The operator's controls on an orchard carrier sit on a 310 x 148 mm panel beside the right chassis rail, and this housing carries that panel. The rail's face is flat, upright and 180 mm high. The panel is held by six M6 screws, in two rows 128 mm apart with 145 mm between screws. Switches reach 47 mm behind it. With their nuts they take up 126 mm to either side of its middle, and 40 mm up and down. Two stiff 18 mm battery cables come out of the rail and must bend round to the switches. Separate plates close top and bottom. Expect knocks, rain and two machines a year.

The housing needs a front that carries the panel, and depth for the cables. One sheet of 3 mm S235 folded to a U gives the front and both ends, with only two bends. The ends are welded to the rail.

It stands 130 mm out. Switches take 47, which leaves 83 mm in which 18 mm cables can turn. It is 328 mm long, so the 310 mm panel lies wholly on its face.

The window is 268 x 104 mm. That clears the switches and their nuts by 8 mm or more, and leaves over 6 mm of metal beside the screws' holes. Those holes are 8.7 mm, for clinch nuts, since nobody can hold a loose nut behind the panel. The ends are cut 0.5 mm short at top and bottom.

If the panel lay dry on the front, rain would creep in round the window and stay under the switches. So the panel is bedded on a 3 mm bead of neutral-cure silicone, laid round the window, inside the screws' holes; the acid kind would corrode steel and contacts. To take the panel off, the bead is cut with a thin blade, and a new one is laid afterwards.

Damp can still come in by the screws' threads. The designer of the closing plates is therefore asked for an 8 mm drain hole in the bottom plate, midway along it and 20 mm behind the front. The top plate is otherwise the same, but must stay whole.

CAD program (CadQuery, mm):

```python
"""Panel box. x runs along the rail from the housing's middle, y outward from the rail's face, and z up from the ground; the rail's face spans z = 180 to 360."""

import cadquery as cq

SHEET, SHEET_BEND = 3, 4
CLINCH_D = 8.7  # hole for a self-clinching nut M6
BELLY, DECK = 180, 360
MID_Z = (BELLY + DECK) / 2
PANEL_L = 328
PANEL_W = 130
PANEL_H = 166

height = PANEL_H - 2 * SHEET
flat = PANEL_L - 2 * (SHEET + SHEET_BEND)

# the ends and their bends, 0.5 short of the face at top and bottom
ends = (
    cq.Workplane("XY", origin=(0, PANEL_W / 2, MID_Z))
    .box(PANEL_L, PANEL_W, height - 1)
    .edges("|Z and >Y")
    .fillet(SHEET + SHEET_BEND)
    .faces("<Y or |Z")
    .shell(-SHEET)
)
face = cq.Workplane("XY", origin=(0, PANEL_W - SHEET / 2, MID_Z)).box(flat, SHEET, height)

# the panel is bedded on silicone between this window and the screws
window = cq.Sketch().rect(2 * 134, 2 * 52).vertices().fillet(8)

result = (
    ends.union(face)
    .faces(">Y")
    .workplane(origin=(0, PANEL_W, MID_Z))
    .placeSketch(window)
    .cutBlind(-10)
    .faces(">Y")
    .workplane(origin=(0, PANEL_W, MID_Z))
    .rarray(145, 2 * 64, 3, 2)
    .hole(CLINCH_D, 7)
)
```
